House a robot's sprung drive wheel. Datum: floor, midway between the wheels; x left, y back, z up.

It stands on a plate at z 20, screwed from below; the shell above is at z 76.5. The bumper's inside has a 171 radius and comes back 4 mm.

The wheel, 70 × 18, centres on x 117.5. Its arm swings on a 4 mm pin at y −62, z 27, between x 90.2 and 148.8. The motor reaches in to x 92 between y −63 and −37, swings back to y −29 as the arm drops by 26°, and needs leads out. Axle parts reach x 152.2. At the top of its travel an ear on the arm, x 137 to 145, y −3.9, must stop at z 59.5, with up to 20 N.

A spring pulls 8.5 N at x 132, from the arm at y −53 to a 3 mm pin at y 33, both z 68.7; it is hooked on last. A flat sensor looks out at y −36, z 56, 7° forward. 200,000 a year.

The housing joins both pins and the stop, so the spring's pull closes within one piece and doesn't bend the plate. It is a box open below, moulded in ABS with 1.8 mm walls.

Its plan follows what moves inside. It reaches in to x 88 at the motor and steps back to 104 beside the wheel. The outer wall goes from 151 to 155 to clear the axle, and that slant of 7° gives the sensor its seat. The top at 75.5 stays 1 mm under the shell.

Both pins press through two opposite walls, in holes 0.03 mm tight with a lead-in outside. Side slides form these holes.

A cross of two ribs hangs from the roof to z 59.5 as the stop. A 9 mm slot in the roof lets the spring be hooked on last, and an opening in the inner top corner passes the leads. Three bosses take screws from below.

CAD program (CadQuery, mm):

```python
"""Left wheel housing."""

from math import cos, radians, sin, tan
import cadquery as cq

DRAFT = 0.6
SMALL, MEDIUM, LARGE = 2.2, 2.9, 3.5  # thread-forming screws
PILOT = {SMALL: 1.75, MEDIUM: 2.3, LARGE: 2.8}
MODULE = 0.6
PINION_TEETH = 12
CLUSTER_TEETH = 42
OUTPUT_TEETH = 54
STAGE = MODULE * (PINION_TEETH + CLUSTER_TEETH) / 2
LAST_STAGE = MODULE * (PINION_TEETH + OUTPUT_TEETH) / 2
CASE_WALL = 1.6
EAR_D = 5.4
MOTOR_ROOM = 27  # the chamber's diameter at the motor's end
LONG_TRAIN = dict(clusters=(LAST_STAGE, LAST_STAGE + STAGE), room=35)  # 55 : 1
PLATE_TOP = 20
WHEEL_D = 70
ARM_X, ARM_ANGLE, ARM_PIVOT, ARM_HORN, ARM_PIN = 128, 16.7, (-62, 27), (-53, 68.7), 4  # places as (y, z)
SPRING_X, SPRING_PIN, SPRING_SLOT = 132, (33, 68.7), 9
HOUSING_IN, HOUSING_STEP, HOUSING_NOSE, HOUSING_OUT, HOUSING_FRONT, HOUSING_KNEE, HOUSING_BACK = 88, 104, 151, 155, -70.5, -23, 40
HOUSING_TOP, HOUSING_WALL = 75.5, 1.8
HOUSING_SCREWS = [(HOUSING_IN - 2.4, -52), (112, HOUSING_BACK + 2.4), (146, HOUSING_BACK + 2.4)]


def motor_place(train):
    return train["clusters"][-1] + STAGE


def arm_ear(train, x):
    """The (y, z) of one of a wheel arm's ears, which are also its stops."""
    flank = (train["room"] + (MOTOR_ROOM - train["room"]) * x / motor_place(train)) / 2 + CASE_WALL + 1.4
    angle = radians(180 - ARM_ANGLE)
    arm = cq.Plane(origin=(ARM_X, 0, WHEEL_D / 2), xDir=(0, cos(angle), sin(angle)), normal=(1, 0, 0))
    ear = arm.toWorldCoords((x, -flank, 0))
    return ear.y, ear.z


def level(z):
    return cq.Workplane("XY", origin=(0, 0, z))


def housing_block(inset, top):
    """The front and back blocks, overlapping, and narrowing toward the top by the draft."""
    x_in, x_step = HOUSING_IN + inset, HOUSING_STEP + inset
    x_nose, x_out = HOUSING_NOSE - inset, HOUSING_OUT - inset
    y_front, y_knee, y_back = HOUSING_FRONT + inset, HOUSING_KNEE - inset, HOUSING_BACK - inset
    front = (
        cq.Sketch()
        .polygon([(x_in, y_front), (x_nose, y_front), (x_nose, y_knee), (x_in, y_knee), (x_in, y_front)])
        .vertices()
        .fillet(4 - inset)
    )
    # the outer flank slopes from (x_nose, -52) to (x_out, -20), and runs on into the front block
    back = (
        cq.Sketch()
        .polygon([(x_step, -60), (x_nose - 1, -60), (x_out, -20), (x_out, y_back), (x_step, y_back), (x_step, -60)])
        .vertices(">Y")
        .fillet(4 - inset)
    )
    height = top - PLATE_TOP
    return (
        level(PLATE_TOP).placeSketch(front).extrude(height, taper=DRAFT)
        .union(level(PLATE_TOP).placeSketch(back).extrude(height, taper=DRAFT))
    )


HOUSING_PINS = [(d, at, wall - (at[1] - PLATE_TOP - d) * tan(radians(DRAFT))) for d, at, wall in ((ARM_PIN, ARM_PIVOT, HOUSING_NOSE), (3, SPRING_PIN, HOUSING_OUT))]


def pin_hole(d, at, face):
    """For the arm's or the spring's pin, with a lead-in at the outer wall."""
    return (
        cq.Workplane("XY", origin=(0, *at))
        .polyline([(50, 0), (50, d / 2 - 0.015), (face - 0.4, d / 2 - 0.015), (face + 0.2, d / 2 + 0.6), (200, d / 2 + 0.6), (200, 0)])
        .close()
        .revolve(360, (0, 0, 0), (1, 0, 0))
    )


stop_y, stop_z = arm_ear(LONG_TRAIN, 10)

housing = (
    housing_block(0, HOUSING_TOP)
    .union(level(PLATE_TOP).pushPoints(HOUSING_SCREWS).circle(6.2 / 2).extrude(10, taper=DRAFT))
    .cut(housing_block(HOUSING_WALL, HOUSING_TOP - HOUSING_WALL))
    .cut(level(PLATE_TOP).pushPoints(HOUSING_SCREWS).circle(PILOT[MEDIUM] / 2).extrude(8.5))
)

# upper stop
stop_length = HOUSING_TOP - 1 - (stop_z + EAR_D / 2)
for width, depth in ((8, 2), (2, 8)):
    housing = housing.union(
        level(HOUSING_TOP - 1).center(ARM_X + 13, stop_y).rect(width, depth).extrude(-stop_length, taper=DRAFT)
    )

# leads
leads = cq.Sketch().rect(20, 18).vertices().fillet(2)
housing = housing.cut(
    level(HOUSING_TOP).center(HOUSING_IN + 1, -45).placeSketch(leads).extrude(-9, taper=DRAFT)
)

# the spring is hooked in from here
slot_front, slot_back = ARM_HORN[0] - 6, SPRING_PIN[0] + 3.5
housing = housing.cut(
    level(HOUSING_TOP - HOUSING_WALL)
    .center(SPRING_X, (slot_front + slot_back) / 2)
    .rect(SPRING_SLOT, slot_back - slot_front)
    .extrude(HOUSING_WALL)
    .edges("|Z")
    .fillet(2)
)

for d, at, face in HOUSING_PINS:
    housing = housing.cut(pin_hole(d, at, face))

result = housing
```
